The nose of a toy quadcopter glows through two slots. One piece should fill both and pass the light of an LED strip below. Origin: the middle of the strip's top face; z up, y aft.

- Slots: centred at x = ±9.8, outer ends turned aft by 9.5°. They measure 14 x 3 mm at z = 5.8 and narrow upward by 8° a side.
- The skin round the slots is at about z = 5.6. It is a surface of revolution about a vertical axis 53.9 mm aft, and falls forward by 12 to 15°.
- Strip: 28 x 6 mm, on two 1.2 mm pins at x = ±12.3 that end at z = 1.3. It has no other hold-down.
- Ribs of the upper shell come down to z = 2.55 at x = 0 and ±18.2, and press on this piece.
- It must find the slots by itself as the shell closes.
- 120,000 a year.

Clear plastic is needed, lightly loaded and framed by the shell, so polystyrene will do. It is moulded with a smoke tint, so the slots look dark when the lamp is off.

Two light bars stand on one plate, 38 x 6.4 mm and 0.95 mm thick. They taper by 8° like the slots and are 0.3 mm smaller, so the closing shell draws them into place. Their tops follow the skin, 0.15 mm below it.

The plate's top lies at 2.55 mm, where the shell's ribs meet it. From its underside two feet, 3.2 mm across, reach down to the strip and pass the ribs' pressure on. That clamps the strip without screws or glue, and leaves 1.6 mm between strip and plate for the LEDs. The feet have 1.3 mm holes that drop over the strip's pins and locate the lens.

CAD program (build123d, mm):

```python
"""Nose lens. Two light bars that fill the nose's slots, on one plate.

Drawn in the craft's place: z is the craft's middle axis, with heights from the floor. The brief's origin, the middle of the strip's top face, lies at (0, -53.9, 55.6).
"""

import math
from build123d import *

LENS_WALL = 0.95
SAUCER_R = 65.5
SEAM_Z = 56
SAUCER_TOP = [(SAUCER_R + 0.1, SEAM_Z - 2, 0), (SAUCER_R - 0.1, 58.3, 2), (54, 61.4, 30), (34, 65.6, 0), (0, 65.6, 0)]  # radius, height, corner radius


def spun(points, wall=0.0, side=1):
    """A solid of revolution about z from (radius, height, corner radius) points that run from the rim to the axis, set in by wall."""
    ps = [Vector(r, z) for r, z, _ in points]
    normals = [Vector(-(b - a).Y, (b - a).X).normalized() * side for a, b in zip(ps, ps[1:])]
    ps = [p + (m + n) * (wall / (1 + m.dot(n))) for p, m, n in zip(ps, normals[:1] + normals, normals + normals[-1:])]
    with BuildPart() as body:
        with BuildSketch(Plane.XZ) as profile:
            Polygon(*(ps + [Vector(0, ps[0].Y)])[::side], align=None)
            for p, (_, _, radius) in zip(ps, points):
                if radius:
                    fillet(profile.vertices().sort_by_distance(p)[0], radius - wall)
        revolve(axis=Axis.Z)
    return body.part


NOSE_SLOT_X, NOSE_Y, NOSE_SLOT, NOSE_SLOT_ANGLE = 9.8, -53.9, (14, 3), 9.5
NOSE_SLOT_DRAFT, NOSE_LENS_PLAY = 8, 0.3  # slots and light bars taper, and find each other
NOSE_STRIP_Z, NOSE_PLATE_Z = 54.8, 57.2
STRIP = (28, 6, 0.8)
STRIP_HOLE_X = 12.3
STRIP_PIN_D = 1.2


def slope(degrees):
    return math.tan(math.radians(degrees))


def post(x, y, z0, z1, d, draft=0.6):
    """A round of diameter d at z1 that widens toward z0 by its draft."""
    foot = Plane((x, y, z0), x_dir=(1, 0, 0), z_dir=(0, 0, z1 - z0))
    return Solid.make_cone(d / 2 + abs(z1 - z0) * slope(draft), d / 2, abs(z1 - z0), foot) if draft else Solid.make_cylinder(d / 2, abs(z1 - z0), foot)


def oval(x, y, z0, z1, length, width, draft=0.6, angle=0):
    """A round-ended block of that size at z1 that widens toward z0 by its draft."""
    grow = 2 * abs(z1 - z0) * slope(draft)
    with BuildPart() as part:
        with BuildSketch(Plane((x, y, z0), x_dir=(1, 0, 0), z_dir=(0, 0, z1 - z0))):
            SlotOverall(length + grow, width + grow, rotation=math.copysign(1, z1 - z0) * angle)
        extrude(amount=abs(z1 - z0), taper=draft)
    return part.part.solid()


def nose_slots(z0, z1, less=0.0):
    less += 2 * (z1 - SAUCER_TOP[2][1]) * slope(NOSE_SLOT_DRAFT)
    return [oval(s * NOSE_SLOT_X, NOSE_Y, z0, z1, NOSE_SLOT[0] - less, NOSE_SLOT[1] - less, NOSE_SLOT_DRAFT, s * NOSE_SLOT_ANGLE) for s in (-1, 1)]


top = NOSE_PLATE_Z + LENS_WALL
with BuildPart() as lens:
    add(nose_slots(top, SEAM_Z + 7, NOSE_LENS_PLAY))
    add(spun(SAUCER_TOP, 0.15), mode=Mode.INTERSECT)
    with BuildSketch(Plane.XY.offset(NOSE_PLATE_Z)):
        with Locations((0, NOSE_Y + 0.2)):
            RectangleRounded(38, 6.4, 1.5)
    extrude(amount=LENS_WALL)
    for s in (-1, 1):
        add(post(s * STRIP_HOLE_X, NOSE_Y, NOSE_PLATE_Z, NOSE_STRIP_Z + STRIP[2], 3.2, 0))
        add(post(s * STRIP_HOLE_X, NOSE_Y, NOSE_STRIP_Z, top, STRIP_PIN_D + 0.1, 0), mode=Mode.SUBTRACT)

result = lens.part
```
